A panel is wanted for each flank of a tracked toy, framing the lower half of its turning shell discs; one shape should serve both sides. Datum: the disc axle, with the panel's back plane 28.1 mm from the toy's middle.

- Discs: the largest has radius 27.9 mm and turns 1 mm behind the back plane. A hub of radius 22 mm and a disc of radius 20.2 mm turn through the panel's own plane. All should be seen from the side.
- Body: two cross pegs enter from behind at 24 mm fore and aft, 24 mm down, 6.2 mm deep.
- Uprights: their faces are 36.1 mm fore and aft. From each, a cross axle stands out 7.95 mm toward the panel, 16 mm down.
- Above: the connectors under the hose's ends, 32 mm fore and aft, reach down to 11.9 mm below the datum. Below: the moving track, 33 mm below.

A child may lift the toy by this panel, with 5.4 N. 100,000 a year.

Discs above and track below leave a crescent. I cut the opening at radius 30.2 mm with its centre 2 mm above the axle, so the panel hides none of the large disc. The lower edge lies 31.6 mm below the axle, 1.4 mm clear of the track. That leaves 3.4 mm of height at the middle, the thinnest place. The panel keeps its full 7.8 mm thickness there, apart from a 1 mm bevel round the opening.

Fore and aft it is symmetrical, so one mould serves both flanks. It is 71.8 mm long, 0.2 mm short of each upright. The ends hold cross sockets 7.9 mm deep, and two more, 6.4 mm deep, take the pegs from behind. Even if one peg takes the whole lift, from the panel's far end, 5.4 N on a lever of 35.9 mm bends the thin middle with 194 N mm. Less its bevel, that section has a modulus of some 14 mm³, so the stress is about 14 MPa, a third of the 40 MPa or so that ABS bears.

I mould it in ABS. Pockets from behind leave a 1.5 mm face where the panel would otherwise be solid and sink. It parts at its back, and a slide at each end draws the cross socket.

The part in CadQuery (millimetres):

```python
"""Arch panel. The origin lies on the disc axle, in the middle of the panel's thickness: the back plane is z = -3.9. y is up, z outward."""

import math
import cadquery as cq

U = 8
THICK = 7.8
HALF = THICK / 2
CROSS_D, CROSS_ARM = 4.82, 1.8
DRAFT = 0.6
SLOPE = math.tan(math.radians(DRAFT))
WALL = 1.5
SOCKET = 7.9  # depth of a blind cross socket
ARCH_END = 35.9
ARCH_PIN = (24, -24)
ARCH_SOCKET = 6.4


def turned(*profile):
    """A profile of (radius, z) revolved about z."""
    return cq.Workplane("XZ").polyline(profile).close().revolve(360, (0, 0, 0), (0, 1, 0))


def round_core(d, reach):
    """A round hole, d across at z = 0 and opening upward."""
    return turned((0, 0), (d / 2, 0), (d / 2 + SLOPE * reach, reach), (0, reach))


def cross_core(reach=U / 2, arm=CROSS_ARM):
    """A cross hole, tightest at z = 0 and opening upward."""
    foot, mouth = arm / 2, arm / 2 + SLOPE * reach
    profile = [(-foot, 0), (foot, 0), (mouth, reach), (-mouth, reach)]
    bar_y = cq.Workplane("XZ").polyline(profile).close().extrude(CROSS_D, both=True)
    bar_x = cq.Workplane("YZ").polyline(profile).close().extrude(CROSS_D, both=True)
    return bar_y.union(bar_x).intersect(round_core(CROSS_D, reach))


top, low, hollow, centre = -12.1, -31.6, 60.4, (0, 2)
back = cq.Workplane("XY", origin=(0, 0, -HALF))

# the rounded corners between the upright ends and the slanted sides
turn = math.atan2(ARCH_END - 29.5, -22.5 - low)
setback = 2 * math.tan(turn / 2)
arc_top = -22.5 + setback
arc_x, arc_y = ARCH_END - setback * math.sin(turn), -22.5 - setback * math.cos(turn)

# the bevel round the discs
bevel = turned((0, HALF), (hollow / 2 + 1, HALF), (hollow / 2 - 0.1, HALF - 1.1), (0, HALF - 1.1))
panel = (
    back.moveTo(-ARCH_END, top)
    .lineTo(-ARCH_END, arc_top)
    .tangentArcPoint((-arc_x, arc_y), relative=False)
    .lineTo(-29.5, low)
    .lineTo(29.5, low)
    .lineTo(arc_x, arc_y)
    .tangentArcPoint((ARCH_END, arc_top), relative=False)
    .lineTo(ARCH_END, top)
    .close()
    .extrude(THICK, taper=DRAFT)
    .cut(round_core(hollow, THICK).translate((*centre, -HALF)))
    .cut(bevel.translate((*centre, 0)))
)

# the recesses of the right half
notch = round_core(8, THICK).translate((24, -33, -HALF))
arch_pocket = (
    back.center((7 + 19.8) / 2, (low + 1.3 - 20) / 2)
    .rect(19.8 - 7, -20 - (low + 1.3))
    .extrude(THICK - WALL, taper=DRAFT)
    .cut(round_core(hollow + 2.6, THICK).translate((*centre, -HALF)))
)
end_pocket = (
    back.polyline([(28, -20.2), (28, -28), (29.6, -29), (34.4, -22.2), (34.4, -20.2)])
    .close()
    .extrude(THICK - WALL, taper=DRAFT)
)
end_socket = (
    cross_core(U)
    .rotate((0, 0, 0), (0, 1, 0), 90)
    .translate((ARCH_END - SOCKET, -2 * U, 0))
)
pin_socket = (
    cross_core(U)
    .rotate((0, 0, 0), (1, 0, 0), 180)
    .translate((*ARCH_PIN, ARCH_SOCKET - HALF))
)

for recess in (notch, arch_pocket, end_pocket, end_socket, pin_socket):
    panel = panel.cut(recess).cut(recess.mirror("YZ"))

result = panel
```
